- Seals the flat lid of an outdoor charge controller, which hangs on a wall in the rain.
- Datum: the middle of the case's rim, 140 by 185 mm with 7 mm corners.
- The case wall is 3 mm thick. In each corner a boss reaches 13 mm in from both sides.
- On each boss, at x = ±63 and y = ±85.5 mm, stands a round stop, 7 mm across and 1.4 mm high. The lid is screwed down on the four stops.
- Water can reach the screw holes from behind, and must not get from there into the case.
- The lid has screws only at its corners, so it can't press hard.
- It must seal again after a fuse is changed.
- 4,000 a year.

With screws only at the corners the seal has to be soft, so it is closed-cell EPDM foam and not solid rubber. The stops fix the gap at 1.4 mm. Foam of 2 mm is then squeezed by 30% each time the lid goes on, however hard the screws are turned.

The frame follows the rim outside and the 3 mm wall inside. At the corners it widens into eyes, 14 mm in from each edge. Each eye has a 7.5 mm hole that drops over a stop, which also holds the narrow frame in place during fitting.

Round each hole at least 3.25 mm of foam remains. Towards the room the last 1 mm overhangs the boss, so only 2.25 mm is squeezed there; that still shuts off the wet screw holes from the room. A steel-rule die cuts the frame in one piece, without corner joints.

The model, in CadQuery:

```python
"""Lid gasket."""

import cadquery as cq

BOX_W = 140
BOX_L = 185
BOX_WALL = 3
BOX_CORNER = 7
LID_SCREW_X, LID_SCREW_Y = BOX_W / 2 - BOX_CORNER, BOX_L / 2 - BOX_CORNER
GASKET_T = 2
GASKET_EYE_D = 14
GASKET_HOLE_D = 7.5


def box_mouth(boss, height):
    corners = (
        cq.Workplane("XY")
        .rarray(BOX_W, BOX_L, 2, 2)
        .rect(2 * BOX_CORNER + boss, 2 * BOX_CORNER + boss)
        .extrude(height)
        .edges("|Z")
        .fillet(boss / 2 - 1)
    )
    return (
        cq.Workplane("XY")
        .rect(BOX_W - 2 * BOX_WALL, BOX_L - 2 * BOX_WALL)
        .extrude(height)
        .cut(corners)
        .edges("|Z")
        .filter(
            lambda e: abs(e.Center().x) > BOX_W / 2 - BOX_WALL - 0.01
            or abs(e.Center().y) > BOX_L / 2 - BOX_WALL - 0.01
        )
        .fillet(2.5)
    )


def lid_outline(hole, height):
    outline = cq.Workplane("XY").rect(BOX_W, BOX_L).extrude(height).edges("|Z").fillet(BOX_CORNER)
    screws = (
        cq.Workplane("XY")
        .rarray(2 * LID_SCREW_X, 2 * LID_SCREW_Y, 2, 2)
        .circle(hole / 2)
        .extrude(height)
    )
    return outline.cut(screws)


gasket = lid_outline(GASKET_HOLE_D, GASKET_T).cut(box_mouth(GASKET_EYE_D, GASKET_T))

result = gasket
```
